- Closes the right end of an insect killer, stands on the table and carries the unit when hung. 100,000 a year.
- Datum: x outward from the housing's cut end, y from mid-depth, z from the table.
- Housing: 94 deep, z 237 to 300, top corners R20. Screw ports at y ±20, z 290, for 2.9 screws.
- Gear plate, in grooves along the housing: 2 thick, z 246.5 to 248.5, y ±45.1, ending at x -0.7. The frame must stop it from sliding out.
- Side plate: back face at x 2.6; 2.9 screws at y ±22, z 48 and 254. Lamp wires run up behind it.
- Two tie bars: screws at y ±34.1, z 67, through the side plate.
- Two guard bars, 2.5 diameter, at y ±38.15, z 65, ending at x -0.5. They must lift out upward.
- Tray runner: 2 thick, z 15.5 to 17.5, y ±40, reaching x 3.5. It leaves forward under a light pull, never by itself.
- Chain hook of 3 mm wire at the top: 40 N upward.
- Indoors, beside mains wiring. Room outward: 40 mm.

Several neighbours meet the frame from inboard, so I mould it in flame-retardant ABS and draw everything along x, without slides.

Walls are 2 mm with 1 degree of draft; ribs are 1.6 mm at the root. Screws sit in wells with 2.5 mm floors. Two inner walls form a duct for the lamp wires behind the side plate.

The hooks reach 5 mm inboard of the rim, because the guard bars stop short of it. Their lips rise 2.2 mm, so a bar lifts out.

The tray groove has a stop at the rear and a 1.2 mm lip in front with a 45 degree face, which holds the runner but lets a pull lift it over. The mouth flares to guide it back in.

The hanging eye stands at the rim. Its ring has 2 × 2.5 × 3 = 15 mm², so 40 N gives 2.7 MPa of tension. The wall below needs a pull test.

The model, in CadQuery:

```python
"""End frame right."""

from math import radians, tan
import cadquery as cq

HALF = 174  # centre to the rim of an end frame
DEPTH, HEIGHT = 94, 300
WALL, DRAFT, RIB, RIB_DRAFT = 2, 1, 1.6, 0.5  # mouldings; RIB at its root
PILOT = 2.3
CLEAR = 3.3
BOSS = 7
SIDES = (-1, 1)
SHOULDER_R = 20
PORT_Y = 20
PORT_Z = 290
GEAR_Z = 246.5
PROUD = 0.5
FRAME_Y, FRAME_TOP = DEPTH / 2 + PROUD, HEIGHT + PROUD
CAP_Z, CAP_DEEP, WAIST_DEEP, FRAME_R = 245, 24, 21.5, 19
FOOT_Z, FOOT_DEEP, FOOT_R = 34, 22, 13
HEEL_R, HEEL_THICK = 7, 3  # squarer corners at the foot's rim widen the stance
VENTS, VENT_Z, VENT_PITCH, VENT_Y, VENT, VENT_FLOOR = 16, 46, 12.4, 42, (4.5, 3), 7
EYE_D, EYE_HOLE, EYE_THICK = 9.5, 4.5, 3
EYE_Z = FRAME_TOP + EYE_HOLE / 2
WELL_D, WELL_FLOOR = 6.6, 2.5  # screw wells
DUCT_Y, SILL_Z = 29, 39.5  # walls of the wiring duct behind the side plate
PLATE_X = 176
PLATE_T = 0.61
SEAT = PLATE_X + PLATE_T - HALF
PLATE_SCREWS = [(s * 22, z) for s in SIDES for z in (48, 254)]
SET_DOWN = 0.3  # crossing wires sink into each other as they are welded
WIRE = 1.8
GUARD_Y = 40
BAR_Z = 65
BAR_D = 2.5
BAR_Y = GUARD_Y - (WIRE + BAR_D) / 2 + SET_DOWN
HOOK, HOOK_REACH, HOOK_RISE, HOOK_PLAY, GUIDE = 1.5, 5, 2.2, 0.2, 27
TIE_Z = 67
TIE_PLAY = 0.3
TIE_PORT = 2.5
TIE_Y = BAR_Y - BAR_D / 2 - TIE_PLAY - TIE_PORT
TRAY_PLAY = 0.3
RUNNER_T, RUNNER_REACH, RUNNER_Y, RUNNER_Z = 2, 4, 40, 16.5
CATCH_H = 1.2
CATCH_LAND = 1
CATCH_ANGLE = 45
MOUTH = 8
GROOVE_Z = (RUNNER_Z - RUNNER_T / 2, RUNNER_Z + RUNNER_T / 2 + CATCH_H + TRAY_PLAY)
LEDGE_RIB_Y, LEDGE_RIB_H = 14, 2.5  # two ribs on the ledge over the runner
OUTER = cq.Plane((CAP_DEEP, 0, 0), (0, -1, 0), (-1, 0, 0))  # an end frame's outer face, looking in


def frame_body(inset):
    """Foot, waist and cap of an end frame as one solid: the outside, or the room within the wall."""
    slope = tan(radians(2 * DRAFT))
    ends = (-1, CAP_DEEP + 1)
    bottom = [(x, -1) for x in ends]
    foot_step = [(x, FOOT_Z - inset - x * slope) for x in ends]
    cap_step = [(x, CAP_Z + inset + x * slope) for x in ends]
    top = [(x, FRAME_TOP + 1) for x in ends]
    levels = ((FOOT_DEEP, FOOT_R + 1, FOOT_R, bottom, foot_step),
              (WAIST_DEEP, SHOULDER_R + PROUD, FRAME_R, foot_step, cap_step),
              (CAP_DEEP, SHOULDER_R + PROUD, FRAME_R, cap_step, top))
    parts = []
    for deep, corner, edge, low, high in levels:
        outline = (cq.Sketch().rect(2 * (FRAME_Y - inset), FRAME_TOP - 2 * inset)
                   .vertices().fillet(corner - inset))
        band = cq.Workplane("XZ").polyline(low + high[::-1]).close().extrude(FRAME_Y + 1, both=True)
        parts.append(
            cq.Workplane("YZ", origin=(0, 0, FRAME_TOP / 2))
            .placeSketch(outline)
            .extrude(deep - inset, taper=DRAFT)
            .faces(">X").edges().fillet(edge - inset)
            .intersect(band)
        )
    foot, waist, cap = parts
    return foot.union(waist).union(cap)


def frame_openings():
    """Vents and screw wells, all sunk from the outside."""
    openings = (
        cq.Workplane(OUTER)
        .pushPoints([(s * VENT_Y, VENT_Z + i * VENT_PITCH) for s in SIDES for i in range(VENTS)])
        .rect(*VENT)
        .extrude(CAP_DEEP - VENT_FLOOR, taper=DRAFT)
    )
    well = (
        cq.Workplane("XZ")
        .polyline([(0, 0), (CLEAR / 2, 0), (CLEAR / 2, WELL_FLOOR), (WELL_D / 2, WELL_FLOOR),
                   (WELL_D / 2 + CAP_DEEP * tan(radians(RIB_DRAFT)), WELL_FLOOR + CAP_DEEP),
                   (0, WELL_FLOOR + CAP_DEEP)])
        .close()
        .revolve()
        .val()
    )
    for y, z, seat in ((PORT_Y, PORT_Z, 0), (TIE_Y, TIE_Z, SEAT)):
        openings = openings.union(
            cq.Workplane("YZ", origin=(seat, 0, 0))
            .pushPoints([(-y, z), (y, z)])
            .eachpoint(lambda loc: well.moved(loc), True)
        )
    return openings


def tray_groove(deep, rib=0):
    """The runner's groove, or with rib the ledges round it: a stop at the rear; in front a lip, which a pull of 3 N rides over, and the mouth."""
    (floor, roof), foot = GROOVE_Z, -RUNNER_Y - TRAY_PLAY
    crest = foot - CATCH_H / tan(radians(CATCH_ANGLE))
    front, middle = -FRAME_Y - 1, (floor + roof) / 2
    lip = [(foot, floor - rib)] if rib else [(crest - CATCH_LAND, floor + CATCH_H), (crest, floor + CATCH_H), (foot, floor)]
    corners = [(RUNNER_Y + rib, floor - rib), (RUNNER_Y + rib, roof + rib), (foot, roof + rib), (front, middle + MOUTH / 2 + rib), (front, middle - MOUTH / 2 - rib), *lip]
    groove = cq.Workplane("YZ").polyline(corners).close().extrude(deep, taper=RIB_DRAFT)
    return groove.mirror("YZ", (deep / 2, 0, 0)) if rib else groove


def frame_room():
    """The room inside an end frame, less its ribs and bosses."""
    hook_y, hook_z = BAR_Y + BAR_D / 2 + HOOK_PLAY + HOOK, BAR_Z - BAR_D / 2 - WALL
    # up to the rim: ribs on the ledge, sill, stops for the gear plate, guides for the low bars, housing bosses
    rim_ribs = (
        cq.Workplane(OUTER)
        .pushPoints([(s * LEDGE_RIB_Y, GROOVE_Z[1] + RIB / 2 + LEDGE_RIB_H / 2) for s in SIDES])
        .rect(RIB, LEDGE_RIB_H)
        .extrude(CAP_DEEP, taper=RIB_DRAFT)
        .pushPoints([(0, SILL_Z)])
        .rect(2 * FRAME_Y, RIB)
        .extrude(CAP_DEEP, taper=RIB_DRAFT)
        .pushPoints([(s * FRAME_Y, GEAR_Z + WALL / 2) for s in SIDES])
        .rect(2 * (FRAME_Y - DUCT_Y - 4), RIB)
        .extrude(CAP_DEEP, taper=RIB_DRAFT)
        .pushPoints([(s * BAR_Y, hook_z + WALL / 2 + GUIDE / 2) for s in SIDES])
        .rect(RIB, GUIDE)
        .extrude(CAP_DEEP, taper=RIB_DRAFT)
        .pushPoints([(-PORT_Y, PORT_Z), (PORT_Y, PORT_Z)])
        .circle(WELL_D / 2 + WALL)
        .extrude(CAP_DEEP, taper=RIB_DRAFT)
    )
    # up to the side plate: duct walls and bosses
    deep = CAP_DEEP - SEAT
    duct_walls = (
        cq.Workplane(OUTER)
        .pushPoints([(s * DUCT_Y, (SILL_Z + GEAR_Z + 1) / 2) for s in SIDES])
        .rect(RIB, GEAR_Z + 1 - SILL_Z)
        .extrude(deep, taper=RIB_DRAFT)
    )
    narrowing = deep * tan(radians(RIB_DRAFT))
    boss = (
        cq.Workplane("XZ")
        .polyline([(PILOT / 2 - 0.2, 0), (BOSS / 2, 0),
                   (BOSS / 2 - narrowing, deep), (PILOT / 2 - 0.2 + narrowing, deep)])
        .close()
        .revolve()
        .val()
    )
    bosses = cq.Workplane(OUTER).pushPoints(PLATE_SCREWS).eachpoint(lambda loc: boss.moved(loc), True)
    # seats of the tie bars
    tie_seats = (
        cq.Workplane(OUTER)
        .pushPoints([(s * (DUCT_Y + hook_y) / 2, TIE_Z) for s in SIDES])
        .rect(hook_y - DUCT_Y + 0.5, 2 * (TIE_Z - hook_z) + 0.5)
        .extrude(deep, taper=RIB_DRAFT)
    )
    return (
        frame_body(WALL)
        .cut(tray_groove(CAP_DEEP, RIB - 0.2).cut(tray_groove(CAP_DEEP)))
        .cut(rim_ribs)
        .cut(duct_walls)
        .cut(bosses)
        .cut(tie_seats)
        .union(tray_groove(RUNNER_REACH + TRAY_PLAY))  # through the front wall
    )


def frame_outside():
    # hanging eye
    eye = (
        cq.Workplane("YZ", origin=(0, 0, EYE_Z))
        .circle(EYE_D / 2)
        .circle(EYE_HOLE / 2)
        .extrude(EYE_THICK)
    )
    # heels
    heels = (
        cq.Workplane("YZ", origin=(0, 0, FOOT_R))
        .placeSketch(cq.Sketch().rect(2 * FRAME_Y, 2 * FOOT_R).vertices().fillet(HEEL_R))
        .extrude(HEEL_THICK, taper=DRAFT)
    )
    return frame_body(0).union(heels).union(eye)


front, floor = BAR_Y + BAR_D / 2 + HOOK_PLAY, BAR_Z - BAR_D / 2
back = BAR_Y - BAR_D / 2 + HOOK_PLAY

# hooks for the guards' low bars
hooks = (
    cq.Workplane(OUTER)
    .workplane(offset=CAP_DEEP - SEAT)
    .pushPoints([(s * (back + front + HOOK) / 2, floor - WALL / 2) for s in SIDES])
    .rect(front + HOOK - back, WALL)
    .extrude(SEAT + HOOK_REACH, taper=RIB_DRAFT)
    .pushPoints([(s * (front + HOOK / 2), floor + (HOOK_RISE - WALL) / 2) for s in SIDES])
    .rect(HOOK, WALL + HOOK_RISE)
    .extrude(SEAT + HOOK_REACH, taper=RIB_DRAFT)
)

result = frame_outside().cut(frame_room()).union(hooks).cut(frame_openings())
```
